An air cylinder's end cushion is tuned by throttling the air that it traps. This part is the throttle, one in each cap.

Its hole, measured from the cap's surface:
- 8 mm bore, 9 mm deep
- M6×0.75 thread to 18 mm
- 5.2 mm chamber to 24 mm, which a 2.5 mm air passage enters at 21.6 mm
- 3 mm outlet, whose edge is at 24.4 mm

It must adjust from shut to an opening of about 2 mm² with a screwdriver, keep its setting under vibration, seal 6 bar to the outside, and stay below the surface. Air may be damp. The yearly need is 4,000.

Damp air would rust a fine taper, so I turn the needle from stainless 303, which also cuts cleanly. The tip tapers from 3.5 to 1.5 mm over 5 mm. With the top 0.5 mm below the surface, the taper is 2.5 mm across at the outlet's edge, which leaves about 2 mm² open. Another 1.15 mm inward shuts it: one and a half turns of the 0.75 mm pitch, slow enough to set by feel.

The head is 7.9 mm in diameter and 7 mm long, so it still has 0.35 mm below it when the tip seats. A groove 2 mm wide and 5.6 mm across takes an O-ring of 1.5 mm cord. The ring has 1.2 mm of room in the bore; that squeeze seals the needle and keeps it from turning on its own. The slot is 1.5 mm wide and 1.5 mm deep.

CAD program (CadQuery, mm):

```python
"""Cushion needle. From its slotted top, pointing to -z."""

import cadquery as cq

EDGE = 0.5
NEEDLE_HEAD = 8
NEEDLE_THREAD = 6
NEEDLE_HEAD_L, NEEDLE_SHANK_L, NEEDLE_STEM_L, NEEDLE_L, NEEDLE_STEM, NEEDLE_TIP = 7, 15.5, 21.5, 26.5, 3.5, 1.5
NEEDLE_GROOVE_AT, NEEDLE_GROOVE_W, NEEDLE_GROOVE_D, SLOT_W, SLOT_DEEP = 3.2, 2, 5.6, 1.5, 1.5


def section(points):
    """The half section of a round piece through points (along the axis, diameter)."""
    return cq.Workplane("ZX").polyline([(along, d / 2) for along, d in points]).close()


head, relief = NEEDLE_HEAD - 0.1, NEEDLE_THREAD - 1.2
ring = NEEDLE_GROOVE_AT + NEEDLE_GROOVE_W
needle = (
    section([(0, 0), (0, head - 2 * EDGE), (-EDGE, head), (-NEEDLE_GROOVE_AT, head), (-NEEDLE_GROOVE_AT, NEEDLE_GROOVE_D),
             (-ring, NEEDLE_GROOVE_D), (-ring, head), (-NEEDLE_HEAD_L, head), (-NEEDLE_HEAD_L, relief), (-NEEDLE_HEAD_L - 2, relief),
             (-NEEDLE_HEAD_L - 2, NEEDLE_THREAD), (0.6 - NEEDLE_SHANK_L, NEEDLE_THREAD), (-NEEDLE_SHANK_L, relief),
             (-NEEDLE_SHANK_L, NEEDLE_STEM), (-NEEDLE_STEM_L, NEEDLE_STEM), (-NEEDLE_L, NEEDLE_TIP), (-NEEDLE_L, 0)])
    .revolve(360, (0, 0, 0), (1, 0, 0))
    .cut(cq.Workplane("XY").box(NEEDLE_HEAD, SLOT_W, 2 * SLOT_DEEP))
)

result = needle
```
